One of two equal upright walls of a wooden toy car. The pair guides a lid that slides back and then swings up. Sizes in mm from the middle of the foot edge, x forward, z up.
- Foot: glued into a 3 mm base, 93 long, with through slots 15.3 × 3.2 centred at x ±25.
- Lid: 3 thick, its underside at z 24.2 when shut.
- Its front tab, 3.5 long, passes right through the wall and lies at x 24.5 to 28 when shut.
- Its rear tab enters the wall by 2 and must stop at x −39.5 when shut.
- The lid slides back 12.3. There the rear tab must be free, and the front tab must turn through 90°.
- A switch, its screw and wiring under the lid reach z 23.7.
- Between the walls a cell holder stands on the base, from x −47 to 4.3. At x −8 its sides are 7 high and 0.2 from the wall.
- Leave a spare way out at the foot, near x −8, for two 0.9 mm leads.
- The car is at most 80 high on its wheels, which hold the foot edge up to 37.7 above the floor. 40,000 a year, dry rooms.

All the guiding can be done by slots in a flat plate, so the wall is laser-cut from 3 mm plywood and fits the base slots with 0.2 mm for glue. Its two tabs are 15 mm long with 0.6 mm chamfers to find the slots.

The lid runs in slots 3.4 mm high, which gives 3 mm plywood 0.4 mm of play. At the rear the slot is an open notch 7 mm long. Its closed end stops the lid at x −39.5, and 0.3 mm chamfers guide the tab back in.

In front the slot is a keyhole from x 12.2 to 29.7. The tab's section measures 4.6 mm corner to corner, so it can't turn in the run. At the rear end I open a round head, 7 mm wide and 6.9 mm high in all, where it can. The keyhole's rear end also stops the slide.

A height of 35 mm leaves 4.1 mm of wood over the head. The lead notch is 2.5 mm wide and 9 mm high. The cell holder's side stands 7 mm high and only 0.2 mm away, so a notch of 4.5 mm would end 2.5 mm below its top and be shut off. At 9 mm, 2 mm stay open above that side, and the two leads pass over it next to each other, 1.8 mm wide in all.

The model, in CadQuery:

```python
"""Side wall, drawn flat: y here is the car's z, up from the foot edge, and the thickness runs along z."""

import cadquery as cq

PLY = 3
BODY_LENGTH = 93
WALL_HEIGHT = 35
WALL_CORNER = 3.5
WALL_TAB_X, WALL_TAB_LENGTH, TAB_LEAD = (-25, 25), 15, 0.6
FOOT_NOTCH_X, FOOT_NOTCH_WIDTH, FOOT_NOTCH_HEIGHT = -8, 2.5, 9
TRACK_Z, TRACK_HEIGHT = 24, 3.4
KEYHOLE_REAR, KEYHOLE_LENGTH, KEYHOLE_HEAD = 12.2, 17.5, 7
REAR_NOTCH_LENGTH = 7
NOTCH_LEAD = 0.3  # guides the lid's rear tabs in

head_x, head_z = KEYHOLE_REAR + KEYHOLE_HEAD / 2, TRACK_Z + TRACK_HEIGHT
nose_x = KEYHOLE_REAR + KEYHOLE_LENGTH - TRACK_HEIGHT / 2

wall = (
    cq.Workplane("XY")
    .box(BODY_LENGTH, WALL_HEIGHT, PLY, centered=(True, False, False))
    .edges("|Z and >Y")
    .fillet(WALL_CORNER)
)
tabs = (
    cq.Workplane("XY")
    .pushPoints([(x, -PLY / 2) for x in WALL_TAB_X])
    .rect(WALL_TAB_LENGTH, PLY)
    .extrude(PLY)
)
wall = wall.union(tabs).edges("|Z and <Y").chamfer(TAB_LEAD)

# Foot notch: a spare way out for leads, over the cell holder's side
foot_notch = (
    cq.Workplane("XY")
    .center(FOOT_NOTCH_X, 0)
    .rect(FOOT_NOTCH_WIDTH, 2 * FOOT_NOTCH_HEIGHT)
    .extrude(PLY)
    .edges("|Z")
    .fillet(0.5)
)
wall = wall.cut(foot_notch)

# The rear notch holds the lid down
rear_notch = (
    cq.Workplane("XY")
    .box(REAR_NOTCH_LENGTH, TRACK_HEIGHT, PLY, centered=False)
    .translate((-BODY_LENGTH / 2, TRACK_Z, 0))
)
wall = (
    wall.cut(rear_notch)
    .edges("|Z")
    .edges(
        cq.selectors.BoxSelector(
            (-BODY_LENGTH / 2 - 0.1, TRACK_Z - 0.1, 0),
            (-BODY_LENGTH / 2 + 0.1, TRACK_Z + TRACK_HEIGHT + 0.1, PLY),
        )
    )
    .chamfer(NOTCH_LEAD)
)

# The lid's tab slides in the keyhole's run and turns in its head
keyhole = (
    cq.Workplane("XY")
    .moveTo(KEYHOLE_REAR, head_z)
    .lineTo(KEYHOLE_REAR, TRACK_Z)
    .lineTo(nose_x, TRACK_Z)
    .threePointArc((KEYHOLE_REAR + KEYHOLE_LENGTH, TRACK_Z + TRACK_HEIGHT / 2), (nose_x, head_z))
    .lineTo(KEYHOLE_REAR + KEYHOLE_HEAD, head_z)
    .threePointArc((head_x, head_z + KEYHOLE_HEAD / 2), (KEYHOLE_REAR, head_z))
    .close()
    .extrude(PLY)
)

result = wall.cut(keyhole)
```
